A 2.7 t off-road vehicle locates its live axles with straight links. Each has a joint eye at both ends, and this part is the strut between the eyes.

- The joint centres are 750 mm apart.
- Each eye offers a flat 28 mm from its joint's centre, facing the other eye. The flat is 42 mm wide and 52 mm along the joint's axis. The strut ends on it.
- Hard braking puts up to 33 kN through the link, in tension or compression.
- The links hang low, so stones strike them from the side.
- Five a vehicle, 750 a year. All five are alike, so that one spare serves every place.
- Mud and salt.

Between two flats 750 - 2 x 28 = 694 mm apart, a square-cut tube is all that is needed. It is sawn from S355 tube, 40 mm outside with a 4 mm wall. Forty is about the largest round that still lands whole on a flat 42 mm wide.

The braking load hardly tests it. 33 kN on 452 mm² is 73 MPa. Euler's formula puts buckling at π² x 210,000 x 74,200 / 750² = 273 kN, but the steel yields at 452 x 355 = 160 kN, so the tube is too stout for that formula. Johnson's gives 160 x (1 - 160 / (4 x 273)) = 137 kN, four times the load. The reserve is there for stones. Struck at the middle, the tube starts to yield at about 6 kN, so a rock that carries the vehicle's weight can still bend it.

The eyes close both ends, so a 6 mm hole at mid-length lets the hot air out during welding. It goes through one wall only. Left open, it would let in salt water, which would rust the bare inside of the tube. So a 6 mm rubber plug shuts it once the link is painted.

CAD program (OpenSCAD, mm):

```openscad
// Link tube.

$fn = 96;

VENT_D = 6;  // for welding; a rubber plug shuts it after painting
LINK = 750;
LINK_D = 40;
LINK_WALL = 4;
EYE_NOSE = 28;

eps = 0.1;

module link_tube(start, end) {
    difference() {
        translate([start, 0, 0])
            rotate([0, 90, 0])
                difference() {
                    cylinder(d = LINK_D, h = end - start);
                    translate([0, 0, -eps])
                        cylinder(d = LINK_D - 2 * LINK_WALL, h = end - start + 2 * eps);
                }
        translate([(start + end) / 2, 0, -LINK_D])
            cylinder(d = VENT_D, h = LINK_D);
    }
}

link_tube(EYE_NOSE, LINK - EYE_NOSE);
```
